- Hangs a drone's rotor boom under its wing. Two hold each boom, 137 mm apart; 240 a year.
- The boom is an aluminium tube, 36 mm in diameter with a 0.8 mm wall, which must not be drilled or dented here.
- A metal wing rib, 12 mm wide at this place, has its flat underside 29 mm above the tube's axis. It has a blind bore 3.5 mm deep, 8.1 mm wide at the front place and 8.7 mm at the rear, and an M5 screw comes down through its middle. The front screw is 30 mm long and the rear one 20 mm; both end 8 mm below the underside.
- Worst lift: one rotor at full thrust pulls the front place up with 240 N and the rear place down with 175 N.
- Worst landing: 70 N sideways on a foot 207 mm below the tube's axis, shared by both hangers.
- The boom comes off for transport.

The load must pass between tube and rib both ways, without a hole in the thin tube. So the hanger is a closed ring bonded round the tube, with a stem up to the rib.

The landing governs. 70 N × 236 mm = 16.5 N m, or 8.3 N m a hanger. On a 12 mm wide shoulder that asks 8.3 / 0.006 = 1,400 N of the M5 screw, well within its preload. The glue sees 70 N × 207 mm / 2 = 7,250 N mm, and over the 11 mm between the bore's chamfers, less the screw's hole, 7,250 / (1,224 mm² × 18 mm) = 0.33 MPa.

- Milled 6061-T6, 12 mm long. The bore is 36.2 mm, for a 0.1 mm glue line, and the ring's wall is 1.5 mm.
- The stem is 12 × 12 mm, the rib's width, with 3.1 mm fillets where it meets the ring.
- An 8 mm spigot, 3 mm high, locates it. It is snug in the front bore and loose in the rear one, which takes up errors of pitch.
- The M5 thread runs through spigot and stem, so the screw draws the shoulder against the rib. It opens into the bore, and the screw ends 3 mm short of the tube. The longer front screw must stay out of the rear place, where it would dent the tube. The rear screw must stay out of the front place, where it would end 2 mm above the shoulder and catch only 1 mm of the spigot's thread, too little to hold the boom.

CAD program (build123d, mm):

```python
"""Boom hanger. The tube's axis is the z axis, and y points up to the rib."""

from collections import namedtuple
from build123d import *

MILL_RADIUS, LEAD_IN = 3.1, 0.5  # inside corners and chamfers of milled pieces
HUB = (25.2, 20)
RIB_BOSS = 12
RIB_WEB = 1.5
BOOM_D = 36
HANGER_BORE, HANGER_WALL, HANGER_LENGTH, HANGER_SEAT = BOOM_D + 0.2, 1.5, 12, 29  # the boom screws clamp its shoulder to the boom rib
SPIGOT = (8, 3)
Plate = namedtuple("Plate", "lands bores windows pockets", defaults=(None, None))


def milled(plate):
    with BuildPart() as piece:
        for width, face in plate.lands:
            extrude(face, width / 2, both=True)
        if plate.pockets:
            for side in (1, -1):
                extrude(Pos(0, 0, side * RIB_WEB / 2) * plate.pockets, HUB[1], dir=(0, 0, side), mode=Mode.SUBTRACT)
        if plate.windows:
            extrude(plate.windows, HUB[1], both=True, mode=Mode.SUBTRACT)
        for width, face in plate.bores:
            extrude(face, width, both=True, mode=Mode.SUBTRACT)
            mouths = [edge @ 0.5 for side in (1, -1) for edge in (Pos(0, 0, side * width / 2) * face).edges()]
            chamfer([edge for edge in piece.edges() if any((edge @ 0.5 - mouth).length < 0.01 for mouth in mouths)], LEAD_IN)
    return piece.part


def hanger_plate():
    with BuildSketch() as outline:
        Circle(HANGER_BORE / 2 + HANGER_WALL)
        Rectangle(RIB_BOSS, HANGER_SEAT + SPIGOT[1], align=(Align.CENTER, Align.MIN))
        fillet(outline.vertices().filter_by_position(Axis.Y, 1, HANGER_SEAT), MILL_RADIUS)
    with BuildSketch() as bore:
        Circle(HANGER_BORE / 2)
    return Plate([(HANGER_LENGTH, outline.sketch)], [(HANGER_LENGTH, bore.sketch)])


ring = milled(hanger_plate())
with BuildPart() as hanger:
    add(ring)
    split(bisect_by=Plane.XZ.offset(-HANGER_SEAT))
    with BuildSketch(Plane.XZ.offset(-HANGER_SEAT)):
        Circle(SPIGOT[0] / 2)
    extrude(amount=-SPIGOT[1])
    chamfer(hanger.edges().group_by(Axis.Y)[-1], LEAD_IN)
    with BuildSketch(Plane.XZ):
        Circle(2.5)  # M5
    extrude(amount=-HANGER_SEAT - SPIGOT[1], mode=Mode.SUBTRACT)

result = hanger.part
```
